A gas regulator's setting spring pushes down on a thin metal diaphragm. This plate goes between them and limits the diaphragm's movement.

- Datum is the diaphragm's top face, valve closed. Its centre is flat to 35 mm diameter; from there to 49 mm it has a wave 0.65 mm high. It must not be creased.
- The spring is 31.8 mm outside and stands 2.5 mm above datum. It pushes with up to 1,224 N.
- A stainless ring surrounds the plate: 37 mm bore from 1.3 to 3.95 mm above datum, then 47.6 mm up to 7 mm.
- At 7 mm, a stainless shoulder with a 43 mm bore lies over it.
- Travel from closed: 0.75 mm down and 0.3 mm up, with firm stops.
- If the diaphragm breaks, gas must pass into the spring chamber above, also with the plate fully up. The valve opens 5 mm².
- Dry side, where copper alloys are allowed; -20 to +65 °C.
- Make 3,000 a year.

The plate slides inside stainless parts on the dry side, so it is turned from brass, which doesn't gall against them.

The underside is flat to 30.5 mm, then curves up at a radius of 75 mm as far as 35 mm. The foil rolls on to that curve instead of bending over a corner. Beyond it the edge is bevelled to clear the wave.

A 36.6 mm body runs in the 37 mm bore with 0.4 mm of play. The spring stands in a 32.2 mm pocket over a 2.5 mm floor.

One collar, 47 mm across and 2 mm thick, makes both stops. Its underside is 4.7 mm above datum, 0.75 above the ring's ledge; its top is at 6.7, 0.3 below the shoulder.

Four 2 mm holes through the collar give 12.6 mm², over twice the valve's opening. They stay inside the shoulder's 43 mm bore when the plate is up; fully down, the ledge covers them until gas lifts the plate.

CAD program (build123d, mm):

```python
"""Spring plate. Its collar stops the way down on the surrounding ring's ledge, and the lift under the shoulder."""

from math import sqrt
from build123d import *

EDGE = 0.4
OVERLIFT = 0.3
WAVE_IN = 35
WAVE_H = 0.65
PLATE_CROWN = 75
CLAMP_H = 7
PLATE_D, PLATE_FACE, PLATE_FLOOR, PLATE_POCKET, COLLAR_OD, COLLAR_T = 36.6, 30.5, 2.5, 32.2, 47, 2
BREATHERS, BREATHER_D, BREATHER_CIRCLE = 4, 2, 40
PLATE_H = CLAMP_H - OVERLIFT
UP = (Align.CENTER, Align.CENTER, Align.MIN)


def rod(d, z0, z1, mode=Mode.ADD):
    """A round step on the axis."""
    with Locations((0, 0, z0)):
        Cylinder(d / 2, z1 - z0, align=UP, mode=mode)


def bore(d, z0, z1):
    rod(d, z0, z1, Mode.SUBTRACT)


def rims(builder, *places):
    """The round edges at each (diameter, z)."""
    rounds = builder.edges().filter_by(GeomType.CIRCLE)
    return [e for e in rounds for d, z in places if abs(2 * e.radius - d) < 1e-3 and abs(e.arc_center.Z - z) < 1e-3]


def sag(radius, run):
    """How far an arc leaves its tangent over that run."""
    return radius - sqrt(radius**2 - run**2)


r, rise = PLATE_D / 2, sag(PLATE_CROWN, (WAVE_IN - PLATE_FACE) / 2)
with BuildPart() as plate:
    with BuildSketch(Plane.XZ):
        with BuildLine():
            crown = RadiusArc((PLATE_FACE / 2, 0), (WAVE_IN / 2, rise), -PLATE_CROWN)
            Polyline(crown @ 1, (r, rise + WAVE_H), (r, PLATE_H), (0, PLATE_H), (0, 0), crown @ 0)
        make_face()
    revolve(axis=Axis.Z)
    rod(COLLAR_OD, PLATE_H - COLLAR_T, PLATE_H)
    bore(PLATE_POCKET, PLATE_FLOOR, PLATE_H)
    chamfer(rims(plate, (COLLAR_OD, PLATE_H), (PLATE_POCKET, PLATE_H)), EDGE)
    with Locations((0, 0, PLATE_H)), PolarLocations(BREATHER_CIRCLE / 2, BREATHERS):
        Hole(BREATHER_D / 2)  # lead to the spring chamber, even with the collar against the shoulder

result = plate.part
```
